In a sheet-metal cabinet a keyboard drawer runs on two bought ball-bearing slides, each 400 mm long and 35 mm high. The cabinet's side walls turn in by 25 mm at the front, measured from their outer face, and are 1.52 mm thick, so a slide fixed straight to the wall would run into that edge. Something must carry each slide clear of it. The slide is held by two M4 screws, 40 and 360 mm from its front end, through 1 mm of steel. With the drawer pulled out 280 mm and hands resting on it, each side carries about 70 N. The wall is thin and can take a weld but no useful thread. Two per cabinet, 240 a year.

A solid bar welded to the wall packs the slide out and gives it a thread at the same time. Flat bar in S235, 25 x 16 mm, is a stock size and needs only sawing to 400 mm, the slide's own length.

It stands 25 mm off the wall's inner face. The turned-in edge ends 23.5 mm from that face, so the slide passes it with 1.5 mm to spare.

The bar is 16 mm high, enough to weld along. Two M4 threads, 8 mm deep, lie 320 mm apart. With the drawer out, 70 N acts about 340 mm ahead of the front screw; that screw then takes roughly 145 N, little for an M4.

CAD program (CadQuery, mm):

```python
"""Runner bar: x = 0 is its front end, its height lies along y, the slide seats on z = 0 and the wall is at z = -25."""

import cadquery as cq

PITCH = {3: 0.5, 4: 0.7, 5: 0.8, 6: 1, 8: 1.25, 10: 1.5, 12: 1.75}
TAP_DRILL = {3: 2.5, 4: 3.3, 5: 4.2, 6: 5, 8: 6.8, 10: 8.5, 12: 10.2}
RUNNER_L = 400
RUNNER_BAR = (16, 25)
RUNNER_SCREWS = (40, 360)


def tapped(body, points, m, depth):
    """Blind threads, drilled three pitches deeper."""
    top = cq.Workplane("XY").pushPoints(points)
    thread = top.circle(m / 2).extrude(-depth)
    drill = top.circle(TAP_DRILL[m] / 2).extrude(-(depth + 3 * PITCH[m]))
    return body.cut(thread).cut(drill)


bar = cq.Workplane("XY").box(RUNNER_L, *RUNNER_BAR, centered=(False, True, False)).translate((0, 0, -RUNNER_BAR[1]))
bar = tapped(bar, [(x, 0) for x in RUNNER_SCREWS], 4, 8)

result = bar
```
